At the end of some legs of a rover's five-legged wheel sits a hard foot that spreads the load on sand. Taking the axle as the datum, the leg's tip is a block 12 mm thick and 30 mm wide, from 175 to 185 mm out, carried by two 5 mm ribs; two 2.3 mm pilot holes cross it at 180 mm, 8 mm to each side of the leg's middle. The foot must stay within 203 mm of the axle and be no more than 35 mm wide. When the leg trails or leads by 36°, a neighbouring foot holds the axle 169.4 mm above the ground, and on its longer side this foot should touch too. It bears 100 N downward and 147 N along the ground. Four are needed a year.

The foot is a thick sole with a pocket for the leg's tip. At four a year it is printed in ASA, lying on its flat cheek so that the pocket opens upward and needs no supports.

The pocket follows the leg's outline with 0.15 mm of play, so the tip itself takes the push along the ground. Two screws pass 3.2 mm holes in the 7.5 mm cheek and bite into the leg. On the side toward the axle the foot is open between the ribs.

The sole is 27 mm wide and curved to 100 mm radius, 190 mm from the axle at its middle. This leaves 4 to 4.8 mm of plastic under the tip. It reaches 24 mm to one side and 36 mm to the other. With the leg 36° off, the long heel stands 183.3 × cos 36° + 36 × sin 36° = 169.4 mm below the axle, about 0.3 mm less after its corner is rounded, so it meets the ground with its neighbour.

The model, in CadQuery:

```python
"""Foot plate."""

import math
import cadquery as cq

LEG = 185
STAR_T = 12
RIB_W = 5
RIB = ((8, 14), (26, 92), (10, 178))  # middle line of one rib: root, belly, tip
TIP_W, TIP_H, TIP_SCREW_X = 30, 10, 8
FOOT_W = 27
PLATE_FOOT = (-24, 36)
PLATE_FOOT_R = 190
PLATE_FOOT_CROWN = 100
TIP_Y = LEG - TIP_H / 2
FOOT_CHEEK = (FOOT_W - STAR_T) / 2
GAP = 0.15

rib = cq.Edge.makeThreePointArc(*[cq.Vector(x, y, 0) for x, y in RIB])
rib_centre, rib_r = rib.arcCenter(), rib.radius() + RIB_W / 2 + GAP


def rib_side(s, y):
    """Point at height y on the outer side of a rib's pocket."""
    return s * (rib_centre.x + math.sqrt(rib_r ** 2 - (y - rib_centre.y) ** 2)), y


def foot_socket(foot, d=3.2):
    """Cuts the pocket that takes a leg's tip from the side, and the holes for its two screws."""
    tip = (
        cq.Workplane("XY", origin=(0, TIP_Y, FOOT_CHEEK))
        .rect(TIP_W + 2 * GAP, TIP_H + 2 * GAP)
        .extrude(FOOT_W)
        .edges("|Z")
        .fillet(2 + GAP)
    )
    # open between the leg's ribs
    ribs = (
        cq.Workplane("XY", origin=(0, 0, FOOT_CHEEK))
        .moveTo(*rib_side(1, low - RIB_W / 2))
        .threePointArc(rib_side(1, low), rib_side(1, TIP_Y))
        .lineTo(*rib_side(-1, TIP_Y))
        .threePointArc(rib_side(-1, low), rib_side(-1, low - RIB_W / 2))
        .close()
        .extrude(FOOT_W)
    )
    screws = (
        cq.Workplane("XY")
        .pushPoints([(s * TIP_SCREW_X, TIP_Y) for s in (-1, 1)])
        .circle(d / 2)
        .extrude(FOOT_CHEEK)
    )
    return foot.cut(tip.union(ribs)).cut(screws)


(toe, heel), sole = PLATE_FOOT, lambda x: (x, PLATE_FOOT_R - PLATE_FOOT_CROWN + math.sqrt(PLATE_FOOT_CROWN ** 2 - x ** 2))
low = LEG - TIP_H - 1.5
foot = (
    cq.Workplane("XY")
    .moveTo(*sole(toe))
    .threePointArc(sole(0), sole(heel))
    .lineTo(heel, sole(heel)[1] - 5)
    .lineTo(TIP_W / 2 + 5, low)
    .lineTo(toe, low)
    .close()
    .extrude(FOOT_W)
    .edges("|Z")
    .fillet(2)
)

result = foot_socket(foot)
```
